Outer half of a mecanum wheel, 40 needed a year. Datum: the wheel's axis and outer face.

- Eight rollers, 38 mm long, have their middles 20.5 mm behind the face and 37 mm from the axis. They lie at 45°; seen from outside, their near ends lean anticlockwise. The first is 6° clockwise of the first bolt. With tyres they are 17.6 mm thick at the middle and 12.6 mm at the ends.
- This half must grip the rollers' 2.5 mm steel pins by their knurled ends, which reach 22.1 mm from the rollers' middles.
- The inner half meets it 23 mm behind the face, with three sockets 7 mm wide and 5.4 mm deep, 21.5 mm from the axis.
- A 14 mm hub centres the wheel.
- Three M3 x 35 bolts through the sockets must end 44.6 mm behind the face.
- One roller may carry 7.4 N, all at its outer end.
- Stay within a radius of 45 mm; the floor is at 45.8.

The pins decide this piece. Each enters a lug 6 mm wide and 2.8 mm long, whose inner face leaves the roller 0.4 mm of end play. A printed hole wouldn't grip reliably, so the lugs are drilled and reamed to 2.48 mm in a jig.

Saw-tooth walls, 1.6 mm thick, carry the lugs between the rollers. The lugs reach a radius of about 43 mm, clear of the floor. I print it in PETG, solid, on the flat outer face.

Inside, a hollow drum saves plastic. Three 12 mm columns take the bolts, tied to the centre tube by ribs. The bolt heads bear 44.6 − 35 = 9.6 mm below the face.

The tube's 14.4 mm bore centres the wheel on the hub. Pegs of 6.2 mm, 5 mm long, only set the angle, so they have 0.4 mm of play a side and don't fight the hub. Three curved windows open the 2 mm face between the columns.

CAD program (CadQuery, mm):

```python
"""Wheel front A."""

import math
import cadquery as cq

FIT = 0.2  # play a side between printed pieces
LEAD_IN = 0.4
M3_CLEAR = 3.4
M3_HEAD_ROOM = 6.4
ROLLERS = 8
ROLLER_ANGLE, ROLLER_PHASE = 45, -6  # to the axis; from the first bolt
ROLLER_CIRCLE = 37  # from the wheel's axis
ROLLER_L = 38
ROLLER_D = 16
SLEEVE_T = 0.8
PIN_CHAMFER = 0.3
PIN_HOLE = 2.48
AXLE_Z = ROLLER_CIRCLE + ROLLER_D / 2 + SLEEVE_T
WHEEL_W = 41
RIM_R, DRUM_R = 38.5, 27
TOOTH_WALL, TOOTH_ROUND = 1.6, 1.5
TOOTH_END = 20.6  # end wall, along the roller from its middle
TOOTH_SIDE = (7, 10)  # side wall from the roller's axis, at the end wall and at the middle
TOOTH_TIP = 6  # from the wheel's middle plane
NOTCH_R = (28.5, 32)  # floor of the outer notches, at the face and in the middle
LUG_D, ROLLER_END_PLAY = 6, 0.4
LUG_L = TOOTH_END + TOOTH_WALL - ROLLER_L / 2 - ROLLER_END_PLAY
WHEEL_WEB, DRUM_WALL = 2, 2
BACK_H, PEG_D, PEG_H = 18, 6.2, 5
BOLT_CIRCLE, COLUMN_D, WHEEL_BOLT_L = 21.5, 12, 35
WINDOW_R, WINDOW_W, WINDOW_ARC = 17, 7, 50
CONNECTOR_T = 3
HUB_D = 14

SLANT = math.radians(ROLLER_ANGLE)
ROLLER_DIR = (0, math.cos(SLANT), math.sin(SLANT))


def turn(angle):
    """A turn about the wheel's axis."""
    return cq.Location((0, 0, 0), (0, 0, 1), angle)


def turns(count):
    return [turn(k * 360 / count) for k in range(count)]


def cut_each(body, tool, places):
    for place in places:
        body = body.cut(cq.Workplane(obj=tool.val().moved(place)))
    return body


def join_each(body, piece, places):
    for place in places:
        body = body.union(cq.Workplane(obj=piece.val().moved(place)))
    return body


def turned(profile):
    """A solid of revolution about z from (radius, z) corners."""
    return cq.Workplane("XZ").polyline(profile).close().revolve(360, (0, 0), (0, 1))


def bore(d, depth, lead=LEAD_IN):
    """What a hole takes away below z = 0, with its lead-in."""
    return turned([(0, 0), (d / 2 + lead, 0), (d / 2, -lead), (d / 2, -depth), (0, -depth)])


def drill(body, places, d, depth, lead=LEAD_IN):
    return cut_each(body, bore(d, depth, lead), places)


def roller_place(k, phase=0):
    """Roller k of a wheel about z: z along the roller, x away from the wheel's axis."""
    plane = cq.Plane(origin=(ROLLER_CIRCLE, 0, 0), xDir=(1, 0, 0), normal=ROLLER_DIR)
    return turn(phase + k * 360 / ROLLERS) * cq.Location(plane)


def lug_places(phase=0):
    return [roller_place(k, phase) * cq.Location((0, 0, TOOTH_END + TOOTH_WALL)) for k in range(ROLLERS)]


def over_roller(outline, start):
    """A prism that rises outward from radius start; its outline lies along and across roller 0."""
    plane = cq.Plane(origin=(start, 0, 0), xDir=ROLLER_DIR, normal=(1, 0, 0))
    return cq.Workplane(plane).polyline(outline).close().extrude(AXLE_Z + 5 - start)


def toothed_plate():
    """The saw-tooth rim that both halves share; its flat face lies at z = WHEEL_W / 2."""
    face, (near, far) = WHEEL_W / 2, TOOTH_SIDE
    back, reach, lug = TOOTH_END + TOOTH_WALL, 2 * near + 2, LUG_D / 2

    def side(u, out=0.0):
        return (u, far + (near - far) * u / TOOTH_END + out)

    pocket = (
        over_roller([(TOOTH_END, -reach), side(TOOTH_END), side(-near), (-near, -reach)], DRUM_R)
        .edges(">Z")
        .fillet(TOOTH_ROUND)
    )
    notch = (
        over_roller([side(-near, TOOTH_WALL), side(back, TOOTH_WALL), (back, WHEEL_W), (-near, WHEEL_W)], DRUM_R / 2)
        .intersect(
            over_roller([(back, -face), (WHEEL_W, -face), (WHEEL_W, face), (back, face)], DRUM_R / 2)
            .rotate((0, 0, 0), (0, 0, 1), -360 / ROLLERS)
        )
        .cut(turned([(0, 0), (NOTCH_R[1], 0), (NOTCH_R[0], face), (NOTCH_R[0], WHEEL_W), (0, WHEEL_W)]))
    )

    plate = cq.Workplane("XY", origin=(0, 0, TOOTH_TIP)).circle(RIM_R).extrude(face - TOOTH_TIP)
    plate = cut_each(plate, pocket, turns(ROLLERS))
    plate = cut_each(plate, notch, turns(ROLLERS))
    plate = (
        plate.edges("%LINE")
        .filter(
            lambda e: e.Center().z < TOOTH_TIP + 4
            and math.hypot(e.Center().x, e.Center().y) > DRUM_R + 4
            and e.Length() > 5
        )
        .sort(lambda e: e.Center().z)[:ROLLERS]
        .fillet(TOOTH_ROUND)
    )

    # the end walls rise to the lugs
    end_wall = (
        cq.Workplane("XY")
        .polyline([(-2 * lug, -near + 1), (-0.8, -near + 1), (lug - 0.4, -1.4), (lug / 2, lug - 0.4), (-2 * lug, near + 1)])
        .close()
        .extrude(-TOOTH_WALL)
    )
    plate = join_each(plate, end_wall, lug_places())
    return join_each(plate, cq.Workplane("XY").circle(lug).extrude(-LUG_L), lug_places())


def wheel_half(joint, phase):
    """The rim on a hollow drum that ends at z = joint, with the hub's tube and three columns inside."""
    face = WHEEL_W / 2
    depth = face - WHEEL_WEB - joint
    base = cq.Workplane("XY", origin=(0, 0, joint))
    column = (
        base.moveTo(BOLT_CIRCLE, 0)
        .circle(COLUMN_D / 2)
        .extrude(depth)
        .union(base.moveTo(BOLT_CIRCLE / 2, 0).rect(BOLT_CIRCLE, TOOTH_WALL).extrude(depth))
    )
    hollow = base.circle(DRUM_R - DRUM_WALL).circle(HUB_D / 2 + DRUM_WALL).extrude(depth)
    hollow = cut_each(hollow, column, turns(3))
    half = (
        toothed_plate()
        .rotate((0, 0, 0), (0, 0, 1), phase)
        .union(base.circle(DRUM_R - FIT).extrude(face - joint))
        .cut(hollow)
    )
    return drill(half, [cq.Location((0, 0, face))], HUB_D + 2 * FIT, WHEEL_W, 0.8)


def bolt_places(z):
    return [place * cq.Location((BOLT_CIRCLE, 0, z)) for place in turns(3)]


def window():
    """One arc-shaped slot through the web, midway between two bolts."""

    def polar(r, angle):
        return (r * math.cos(math.radians(angle)), r * math.sin(math.radians(angle)))

    inner, outer = WINDOW_R - WINDOW_W / 2, WINDOW_R + WINDOW_W / 2
    start, end = 60 - WINDOW_ARC / 2, 60 + WINDOW_ARC / 2
    return (
        cq.Workplane("XY", origin=(0, 0, WHEEL_W / 2))
        .moveTo(*polar(outer, start))
        .threePointArc(polar(outer, 60), polar(outer, end))
        .tangentArcPoint(polar(inner, end), relative=False)
        .threePointArc(polar(inner, 60), polar(inner, start))
        .tangentArcPoint(polar(outer, start), relative=False)
        .close()
        .extrude(-WHEEL_WEB)
    )


WHEEL_JOINT = WHEEL_W / 2 - BACK_H
WHEEL_BOLT_SEAT = WHEEL_BOLT_L - WHEEL_W / 2 - CONNECTOR_T - 0.6


def make_wheel_front_a():
    front = wheel_half(-WHEEL_JOINT, ROLLER_PHASE)
    front = drill(front, lug_places(ROLLER_PHASE), PIN_HOLE, LUG_L, PIN_CHAMFER)
    # pegs set its angle in the inner half; the hub centres it
    peg = turned([(0, 0), (PEG_D / 2, 0), (PEG_D / 2, LEAD_IN - PEG_H), (PEG_D / 2 - LEAD_IN, -PEG_H), (0, -PEG_H)])
    front = join_each(front, peg, bolt_places(-WHEEL_JOINT))
    front = drill(front, bolt_places(WHEEL_W / 2), M3_HEAD_ROOM, WHEEL_W / 2 - WHEEL_BOLT_SEAT)
    front = drill(front, bolt_places(WHEEL_BOLT_SEAT), M3_CLEAR, WHEEL_W, 0.2)
    return cut_each(front, window(), turns(3))


result = make_wheel_front_a()
```
